One of two arms that join a grill's lid to its handle bar. Datum: the centre of the lid's mounting pad, with directions taken along and square to the cooking face, lid shut.

- Pad: 24.7 mm wide, 43.7 high, 2 thick, on a face tilted 12°, so that it looks slightly upward. Two 3.5 mm screws, 20 mm apart along its height, come from inside the lid through a 2.1 mm wall.
- Bar: 25 mm tube, parallel to the hinge. Its axis is 76 mm in front of the datum and 12 mm above. Its end lies 37 mm inboard of the datum, and it must stay free from 48.5 mm inboard on.
- A sheet cover with a rounded front of 34 mm radius, whose axis is 18.6 mm behind the datum and 3.8 mm below, ends 16 mm inboard; its edge must not lie open.
- Load: 35 N at the bar, in any direction.
- The lid is hot, and the bar must stay fit to hold.
- 300,000 a year, and as many mirrored.

The arm is the heat break between lid and bar, so it is moulded in phenolic. Phenolic wants even sections: the arm is a 3 mm channel, open toward the middle, where it shows least.

Its root has a 25 × 44 mm mouth that slips over the pad, so the pad takes shear. Two 8.4 mm bosses inside take thread-cutting screws. The worst load gives 35 × 76 / 20, about 130 N on one screw; over 9 mm of thread that is about 1.3 MPa of shear. A curved wall follows the cover's rounded front and closes the channel beside its edge.

At the other end a collar holds the bar in a socket 12 mm deep. The bore is 25.3 mm at the bottom and slightly wider at the mouth, which leaves a gap for epoxy, so the bar cannot turn.

CAD program (FreeCAD, mm):

```python
"""Left arm. A channel of even wall, open toward the middle, with a collar for the bar and a root that covers the skin's edge.

It is built as the right arm and mirrored at the end. The origin lies on the lid's cooking face, midway between the arms and
straight above the hinge axis; y runs toward the bar, and z toward the food, so down with the lid shut.
The centre of the left arm's pad, the brief's datum, is at (-127.5, 232.6, -4.8).
"""

from math import atan2, cos, degrees, radians, sin, sqrt, tan
import FreeCAD as App
import Part
from FreeCAD import Vector

edge_r = 8
boss_r, cut_pilot, cut_depth = 4.2, 2.9, 12  # for 3.5 mm thread-cutting screws in bakelite; with its draft the hole is 0.85 to 0.9 d along the thread
lid_half, lid_side_r, lid_crest = 151.5, 200, 21
sweep_y, sweep_r, cheek_x, root_y = 197, 205, 112, 238
bar_y, bar_z, bar_d, collar_x, tip_r = 309, -17, 25, 79, 15.5
arm_slope, arm_heel, arm_inside = 3.5, (228, 33), [(cheek_x, 251), (101, 281), (collar_x, 320)]
bar_play = 0.3
socket_depth = 12
arm_wall = 3
root_tilt, root_at, root_mouth, root_pad, arm_screw_pitch = 12, (127.5, -26), (25, 44), 2, 20  # tilted, so that a driver clears the lid's rim
nose_y = 214
nose_z = -1
nose_r = 33.5
nose_turn = 124
crown_turn = 4
hook_flat = 1
hook_r = 0.5
hook_turn = 180 - crown_turn - nose_turn
hook_z = nose_z + (nose_r - hook_r) * cos(radians(hook_turn)) + hook_flat * sin(radians(hook_turn)) + hook_r
ROOT = App.Placement(Vector(0, root_y, hook_z), App.Rotation(Vector(1, 0, 0), -90 - root_tilt))  # where the arms meet the lid
ALONG_BAR = App.Placement(Vector(0, bar_y, bar_z), App.Rotation(Vector(1, 1, 1), 120))
arm_seats = [
    App.Placement(ROOT.multVec(Vector(root_at[0], -root_at[1] + k * arm_screw_pitch / 2, 0)), ROOT.Rotation)
    for k in (-1, 1)
]


def post(plane, z0, z1, r, draft=2):
    """A round boss or core of radius r at z1 that widens by its draft toward z0."""
    h = abs(z1 - z0)
    wide = r + h * tan(radians(draft))
    r_low, r_high = (wide, r) if z0 < z1 else (r, wide)
    cone = Part.makeCone(r_low, r_high, h, Vector(0, 0, min(z0, z1)))
    cone.Placement = plane
    return cone


def ray(angle):
    """The unit vector at an angle from y toward z."""
    return Vector(0, cos(radians(angle)), sin(radians(angle)))


def arm_outline(x, inset):
    """The arm's side view at x, drawn in by inset."""
    bar, heel = Vector(0, bar_y, bar_z), Vector(0, *arm_heel)
    # the hollow arc on top leaves the tip at 80 degrees, tangentially, and ends at the heel
    chord = heel - (bar + ray(80) * tip_r)
    top_r = chord.Length ** 2 / (2 * chord.dot(ray(80)))
    top = bar + ray(80) * (tip_r + top_r)
    heel_angle = degrees(atan2(heel.z - top.z, heel.y - top.y))

    start, front, end = [bar + ray(a) * (tip_r - inset) for a in (arm_slope - 90, 0, 80)]
    middle, heel = [top + ray(a) * (top_r + inset) for a in ((heel_angle - 100) / 2, heel_angle)]
    rear = sweep_y + 5
    rear_top = Vector(0, rear, heel.z)
    rear_bottom = Vector(0, rear, start.z - (start.y - rear) * tan(radians(arm_slope)))
    wire = Part.Wire([
        Part.Arc(start, front, end).toShape(),
        Part.Arc(end, middle, heel).toShape(),
        Part.makeLine(heel, rear_top),
        Part.makeLine(rear_top, rear_bottom),
        Part.makeLine(rear_bottom, start),
    ])
    wire.translate(Vector(x, 0, 0))
    return wire


def lid_side(inset):
    """The right cheek of the lid, which flows on into the arm."""

    def flank_x(z):
        return lid_half - lid_side_r + sqrt((lid_side_r - inset) ** 2 - (z - lid_crest) ** 2)

    low, high = Vector(flank_x(-50), sweep_y, -50), Vector(flank_x(50), sweep_y, 50)
    crest = Vector(lid_half - inset, sweep_y, lid_crest)
    section = Part.Wire([
        Part.Arc(low, crest, high).toShape(),
        *Part.makePolygon([high, Vector(60, sweep_y, 50), Vector(60, sweep_y, -50), low]).Edges,
    ])
    flank = Part.Face(section).revolve(Vector(lid_half - sweep_r, sweep_y, 0), Vector(0, 0, 1), 55)
    profile = Part.makeLoft(
        [arm_outline(collar_x - 4, inset), arm_outline(collar_x - 4 + 80, inset + 80 * tan(radians(1)))], True, True
    )
    side = profile.common(flank).Solids[0]
    # the long outer edges, which all run to the tip
    edges = [e for e in side.Edges if e.BoundBox.XMin > collar_x and e.BoundBox.YMax > bar_y - tip_r]
    return side.makeFillet(edge_r - inset, edges)


def past_root(offset):
    """All that lies on the arm's side of the root plane."""
    box = Part.makeBox(500, 500, 200, Vector(-250, -250, offset))
    box.Placement = ROOT
    return box


def inside_arm():
    """All that lies inboard of the right arm's curved inner face."""
    first, middle, last = [Vector(x, y, -100) for x, y in arm_inside]
    rest = [Vector(x, y, -100) for x, y in ((collar_x, 400), (0, 400), (0, 150), (cheek_x, 150))]
    wire = Part.Wire([Part.Arc(first, middle, last).toShape(), *Part.makePolygon([last, *rest, first]).Edges])
    return Part.Face(wire).extrude(Vector(0, 0, 200))


def round_nose(grow):
    """A roll that follows the skin's nose."""
    plane = App.Placement(Vector(cheek_x, nose_y, nose_z), App.Rotation(Vector(0, 1, 0), 90))
    return post(plane, 50, -10, nose_r + grow, 1)


def mouth_outline(z, inset):
    """The root's mouth with its rounded corners, at height z over the root plane and drawn in by inset."""
    corners = []
    for k, (i, j) in enumerate(((1, 1), (-1, 1), (-1, -1), (1, -1))):
        centre = Vector(root_at[0] + i * (root_mouth[0] / 2 - 4), -root_at[1] + j * (root_mouth[1] / 2 - 4), z)
        corners.append([
            centre + Vector(cos(radians(a)), sin(radians(a)), 0) * (4 - inset)
            for a in (90 * k, 90 * k + 45, 90 * k + 90)
        ])
    edges = []
    for k in range(4):
        edges.append(Part.Arc(*corners[k]).toShape())
        edges.append(Part.makeLine(corners[k][2], corners[(k + 1) % 4][0]))
    return Part.Wire(edges)


def root_hollow():
    """The right arm's root fits over its pad on the lid, and has a boss and a pilot hole for each screw."""
    hollow = Part.makeLoft([mouth_outline(0, 0), mouth_outline(20, 20 * tan(radians(2)))], True, True)
    hollow.Placement = ROOT
    hollow = hollow.common(round_nose(2 - arm_wall))
    for seat in arm_seats:
        hollow = hollow.cut(post(seat, 20, root_pad, boss_r))
    for seat in arm_seats:
        hollow = hollow.fuse(post(seat, 0, cut_depth, cut_pilot / 2, 0.55))
    return hollow


inner = lid_side(arm_wall)
channel = inner.common(past_root(arm_wall)).cut(round_nose(2))
collar = post(ALONG_BAR, collar_x + 50, collar_x, tip_r - 0.75, 0.6).common(lid_side(arm_wall / 6))
part = lid_side(0).common(past_root(0))
part = part.cut(inside_arm())
part = part.cut(channel)
part = part.cut(root_hollow())
part = part.fuse(collar)
part = part.cut(post(ALONG_BAR, collar_x, collar_x + socket_depth, (bar_d + bar_play) / 2, 0.6))  # 25 mm tube, bonded with epoxy
part = part.cut(post(ALONG_BAR, collar_x, collar_x + 50, 10.5, 0.6).common(inner))

result = part.removeSplitter().mirror(Vector(0, 0, 0), Vector(1, 0, 0))
Part.show(result)
```
